Two flexible antenna stems need a firm seat at a quadcopter's tail. The datum is midway between the two tail posts, on the deck, y aft and z up.

The posts are 5 mm thick at x = ±12, between plates 30 mm apart. The stems' axes lie in the centre plane. One starts at y = −5.2, z = 23.4 and leans 22° aft from upright, out through a slot in the top plate, which is 9.6 mm wide and runs from y = −7.4 to the plate's rear edge. The other starts at y = 5, z = 22.8 and leans 84°. Each stem has a 7 mm spigot from 1 to 5 mm along its axis, with a 0.3 mm barb below it and an 8.4 mm shoulder above. It must snap in and pull out again.

Cables from both stems turn down to a video unit, which ends at y = −6 and has its top at z = 15.4. Antennas get knocked in crashes. Build rate: 500 a year.

The two sockets point 62° apart, which would need separate slides in a mould. At 500 a year I print the base in PA12 and drill the sockets to size afterwards.

A block 11.5 mm high spans the posts just under the top plate, 2.8 mm clear of the video unit. Each socket has a 7 mm land 4 mm long, and behind it an 8.2 mm space where the barb springs out. The aft socket gets an 11 mm boss, because the block alone would not surround it. A 12 mm pocket underneath lets both cables turn down.

Round each post a sleeve runs down to the deck, so the base cannot drop or tip. Its bore is 5.3 mm and narrows to 4.9 mm over the lowest 3 mm. A slit 13 mm high lets that end spring onto the post. At 29.7 mm overall, the base is shut in by the plates without fasteners.

The part in CadQuery (millimetres):

```python
"""Mast base. About the middle between the tail standoffs, on the deck."""

import math

import cadquery as cq

FOOT_H = 5
ARM_T = 5
DECK_T = 2.5
STANDOFF_L = 30
ARM_Z = FOOT_H
DECK_Z = ARM_Z + ARM_T
BAY_Z = DECK_Z + DECK_T
TAIL_POST = (12, 87)
LEAD_IN = 0.3
SLEEVE_D = 8.5
SLEEVE_L = STANDOFF_L - 0.3  # the plates bear on the standoffs, not on the sleeves
STEMS = [((81.8, 35.9), 22), ((92, 35.3), 84)]
STEM_D = 8.4
MAST_H, MAST_BLOCK_D, MAST_BLOCK_Y, MAST_POCKET = 11.5, 19, 84.5, (12, 4)
MAST_FLOOR = SLEEVE_L - MAST_H
SOCKET_D = 7
SOCKET_SPAN = (1, 5)
SOCKET_BOSS_D = 11
BARB = 0.3
BASE_BORE, BASE_LIP_D, BASE_LIP_H, BASE_SLIT = 5.3, 4.9, 3, (1.2, 13)


def turned(points):
    """A round piece from half its section, from points (radius, height)."""
    return cq.Workplane("XZ").polyline(points).close().revolve(360, (0, 0, 0), (0, 1, 0))


def stem_in_base(stem):
    (y, z), lean = stem
    return cq.Location((0, y - TAIL_POST[1], z - BAY_Z), (1, 0, 0), -lean)


def on_circle(center, radius, angle):
    return (center[0] + radius * math.cos(angle), center[1] + radius * math.sin(angle))


def mirrored(point):
    return (-point[0], point[1])


(barb_z, seat_z), room, middle = SOCKET_SPAN, STEM_D / 2 + 0.2, (0, MAST_BLOCK_Y - TAIL_POST[1])
posts = [(-TAIL_POST[0], 0), (TAIL_POST[0], 0)]

socket = turned([(0, -3), (SOCKET_D / 2 + 2 * BARB, -3), (SOCKET_D / 2 + 2 * BARB, barb_z), (SOCKET_D / 2, barb_z), (SOCKET_D / 2, seat_z - LEAD_IN),
                 (SOCKET_D / 2 + LEAD_IN, seat_z), (room, seat_z), (room, seat_z + 5), (0, seat_z + 5)])

lip, top = BASE_LIP_D / 2, BASE_BORE / 2
bore = turned(
    [(0, 0), (lip + 0.4, 0), (lip, 0.8), (lip, BASE_LIP_H - 0.5), (top, BASE_LIP_H), (top, SLEEVE_L), (0, SLEEVE_L)]
).union(cq.Workplane().box(BASE_SLIT[0], SLEEVE_D, BASE_SLIT[1], centered=(True, True, False)))

# the block wraps the two sleeves and the round middle, with tangent sides
sleeve_r, block_r = SLEEVE_D / 2, MAST_BLOCK_D / 2
toward_post = math.atan2(-middle[1], TAIL_POST[0])
spread = math.acos((block_r - sleeve_r) / math.hypot(TAIL_POST[0], middle[1]))
back, front = toward_post - spread, toward_post + spread
post_back, post_front = (on_circle(posts[1], sleeve_r, a) for a in (back, front))
block_back, block_front = (on_circle(middle, block_r, a) for a in (back, front))
base = (
    cq.Workplane(origin=(0, 0, MAST_FLOOR))
    .moveTo(*block_back)
    .lineTo(*post_back)
    .threePointArc((TAIL_POST[0] + sleeve_r, 0), post_front)
    .lineTo(*block_front)
    .threePointArc((0, middle[1] + block_r), mirrored(block_front))
    .lineTo(*mirrored(post_front))
    .threePointArc((-TAIL_POST[0] - sleeve_r, 0), mirrored(post_back))
    .lineTo(*mirrored(block_back))
    .threePointArc((0, middle[1] - block_r), block_back)
    .close()
    .extrude(MAST_H)
)

boss = cq.Workplane().cylinder(2 * seat_z, SOCKET_BOSS_D / 2)
base = base.union(cq.Workplane(obj=boss.val().moved(stem_in_base(STEMS[1]))))
for stem in STEMS:
    base = base.cut(cq.Workplane(obj=socket.val().moved(stem_in_base(stem))))

# the cables turn down here
base = base.cut(
    cq.Workplane(origin=(*middle, MAST_FLOOR)).cylinder(2 * MAST_POCKET[1], MAST_POCKET[0] / 2)
)

# the sleeves reach the deck
base = base.union(cq.Workplane().pushPoints(posts).circle(SLEEVE_D / 2 - 0.1).extrude(MAST_FLOOR))
for x, y in posts:
    base = base.cut(bore.translate((x, y, 0)))

result = base
```
